This tube carries two rotors out from the body of an eight-rotor drone. All distances run outward from the aircraft's centre.

- Two clamps, each 10 mm long and bored for 38 mm, hold it at 84 and 120 mm. An upright 4 mm pin crosses it at 120 mm.
- A fork with a 38.3 mm socket slides over its outer end. The socket's mouth is at 326 mm and its floor at 364 mm. An upright M4 bolt crosses at 344 mm, and adhesive fills the gap between socket and tube.
- Inside run four 3.2 mm leads, two 2.4 mm leads, and cooling air for both motors.

Each rotor lifts 50 N at most, and both act 702 mm out. The aircraft works in rain. We have no means of cutting fibre composites. Yearly need: 800.

Bending decides this part. The two rotors give 100 N x 582 mm = 58 N m at the outer clamp, exactly where the pin hole takes metal from the top and bottom of the tube.

With composites ruled out, I use 7075 aluminium tube, 38 mm in diameter with a 1.2 mm wall. Net of the 4 mm hole its section modulus is about 1,070 mm³, so the stress is 55 MPa, before the local rise at the hole's edge. The tube weighs about 110 g and leaves a 35.6 mm bore for leads and air.

It starts at 78 mm, 1 mm inboard of the inner clamp, and ends on the socket's floor at 364 mm: 286 mm in all. That fills the 38 mm socket, one full diameter.

The tube is sawn to length and cross-drilled twice, 4 mm for the pin and 4.5 mm for the bolt. Anodising protects it.

The part in build123d (millimetres):

```python
"""Fixed tube, along x from its inner end, which lies 78 mm from the aircraft's centre; z is up."""

from build123d import *

FORK_R = 368  # centre to the crotch of a fork
CLEAR = {2.2: 2.5, 3: 3.4, 4: 4.5, 5: 5.5}
FIXED_D, FIXED_WALL = 38, 1.2
SOCKET_FLOOR = -4
FORK_BOLT_X = -24
CLAMP_RS = (84, 120)
ROOT_PIN_D = 4
FIXED_START = 78
CUT = Mode.SUBTRACT
FIXED_L = FORK_R + SOCKET_FLOOR - FIXED_START
FIXED_HOLES = [(CLAMP_RS[1] - FIXED_START, ROOT_PIN_D), (FORK_R + FORK_BOLT_X - FIXED_START, CLEAR[4])]
d = FIXED_D
wall = FIXED_WALL
length = FIXED_L
holes = FIXED_HOLES

with BuildPart() as tube:
    with BuildSketch(Plane.YZ):
        Circle(d / 2)
        Circle(d / 2 - wall, mode=CUT)
    extrude(amount=length)
    for x, hole in holes:
        with Locations((x, 0, 0)):
            Cylinder(hole / 2, 2 * d, mode=CUT)

result = tube.part
```
